A floor-standing machine cabinet has two doors in front. One rail runs below them and one above, and the same piece must serve in both places.

- It fits between two steel corner uprights, 40 mm square, that stand 1,220 mm apart inside. It must lie flush with them front and back.
- A steel centre upright, also 40 mm square, meets it with its middle 705 mm from the left end.
- On the side facing the door opening it holds one hinge screw per door, M5 with 9.5 mm of thread. The screw axes lie 12 mm from each end and 9 mm behind the front face.
- The upper rail carries up to 1 kN, spread along it, from the deck above.
- Dry workshop; painted with the frame.
- 120 a year.

Square tube matches the uprights, so plain square saw cuts weld up flush without any coping. I take S235, 40 x 40 x 3 mm, 1,220 mm long.

The longest free span is 685 mm. With 1 kN spread over the whole rail, the moment there is 0.82 × 685² / 8 = 48 N m, which gives 10 MPa and about 0.1 mm of sag.

A 3 mm wall holds fewer than four turns of M5, too little for a door hinge. The wall therefore gets two 7 mm holes for rivet nuts, 12 mm from the ends and 9 mm behind the front face. There a nut's body clears the inside of the front wall by 2.5 mm. The holes are symmetrical about the middle, so the upper rail is the lower one turned over, and only one piece has to be drawn, sawn and stocked.

The part in CadQuery (millimetres):

```python
"""Front rail, drawn as the lower one stood on its left end: the front looks toward -y, the side with the hinge screws toward -x. The origin is at its middle."""

import cadquery as cq

RIVET_NUT = {5: (7, 12), 6: (9, 14)}  # hole, length
WIDTH = 1300
TUBE, TUBE_WALL, TUBE_R = 40, 3, 4
LONG_L = WIDTH - 2 * TUBE
DOOR_GAP = 3
HINGE_IN = 9
HINGE_X = TUBE + DOOR_GAP + HINGE_IN


def tube(length):
    """Frame tube along z, about its middle."""
    inside = TUBE - 2 * TUBE_WALL
    bore = cq.Workplane("XY").box(inside, inside, length).edges("|Z").fillet(TUBE_R - TUBE_WALL)
    return cq.Workplane("XY").box(TUBE, TUBE, length).edges("|Z").fillet(TUBE_R).cut(bore)


def wall_holes(d, places):
    """Holes in one wall of a frame tube, at (across, along)."""
    return (
        cq.Workplane("YZ", origin=(-TUBE / 2, 0, 0))
        .pushPoints(places)
        .circle(d / 2)
        .extrude(TUBE_WALL)
    )


result = tube(LONG_L).cut(
    wall_holes(RIVET_NUT[5][0], [(HINGE_IN - TUBE / 2, s * (WIDTH / 2 - HINGE_X)) for s in (-1, 1)])
)
```
